Seals the bolted joint between a water valve's body and its cover.

- It lies in a groove in the body's flat top face, 5 mm wide and 2.7 mm deep. The cover is flat, and the two faces touch when bolted.
- The groove's centreline joins a middle arc 68 mm across to two end arcs 58 mm across, whose centres lie 32.5 mm either side of the middle.
- Epoxy of 0.25 to 0.40 mm on every face narrows the groove but leaves its depth unchanged.
- Water, with glycol below 0 °C, inside at 16 bar, 24 bar on test, −10 to 120 °C.
- Squeeze between 10 and 30 per cent, with room left in the groove for the part to bulge.
- 3,000 a year.

The groove sets the path, so the main choice is the cord. At 3.5 mm it is squeezed by 0.8 mm, or 23 per cent. A 3 mm cord would get only 10 per cent, the bottom of the range. A 4 mm cord would get 32 per cent and, with 12.6 mm² of section, overfill a groove that holds 11.3 mm² under the thickest coat. The 3.5 mm cord fills 85 per cent of it.

The loop is drawn 1 mm wider than the groove's centreline, so it lies against the coated outer wall. Pressure pushes it that way in any case, so it does not have to shift or stretch.

It is EPDM, for hot water, compression moulded in one closed loop with no glued joint to leak. The mould parts at the cord's mid-height, which keeps the flash off the top and bottom, where it seals.

The part in FreeCAD (millimetres):

```python
"""Bonnet gasket. A loop that lies in the body's groove, against its coated outer wall, where the pressure pushes it."""

from math import acos, cos, sin
import FreeCAD as App
import Part
from FreeCAD import Vector

COAT = 0.25
GASKET_W = 68
GASKET_END = 58
GASKET_Y = 32.5
GASKET_CORD = 3.5
GROOVE_W = 5


def lozenge(middle, end, reach):
    """A plan round a middle circle and two end circles at y = +-reach."""
    turn = acos((middle - end) / 2 / reach)
    x, y = sin(turn) / 2, cos(turn) / 2
    a = Vector(middle * x, middle * y, 0)
    b = Vector(end * x, reach + end * y, 0)
    c = Vector(-end * x, reach + end * y, 0)
    d = Vector(-middle * x, middle * y, 0)
    e = Vector(-middle * x, -middle * y, 0)
    f = Vector(-end * x, -reach - end * y, 0)
    g = Vector(end * x, -reach - end * y, 0)
    h = Vector(middle * x, -middle * y, 0)
    curves = [
        Part.LineSegment(a, b),
        Part.Arc(b, Vector(0, reach + end / 2, 0), c),
        Part.LineSegment(c, d),
        Part.Arc(d, Vector(-middle / 2, 0, 0), e),
        Part.LineSegment(e, f),
        Part.Arc(f, Vector(0, -reach - end / 2, 0), g),
        Part.LineSegment(g, h),
        Part.Arc(h, Vector(middle / 2, 0, 0), a),
    ]
    return Part.Wire([curve.toShape() for curve in curves])


def gasket_plan(wider):
    return lozenge(GASKET_W + wider, GASKET_END + wider, GASKET_Y)


path = gasket_plan(GROOVE_W - GASKET_CORD - 2 * COAT)
first = path.Edges[0]
start = first.valueAt(first.FirstParameter)
along = first.tangentAt(first.FirstParameter)
cord = Part.Wire([Part.Circle(start, along, GASKET_CORD / 2).toShape()])
gasket = path.makePipeShell([cord], True, False)

result = gasket
Part.show(result)
```
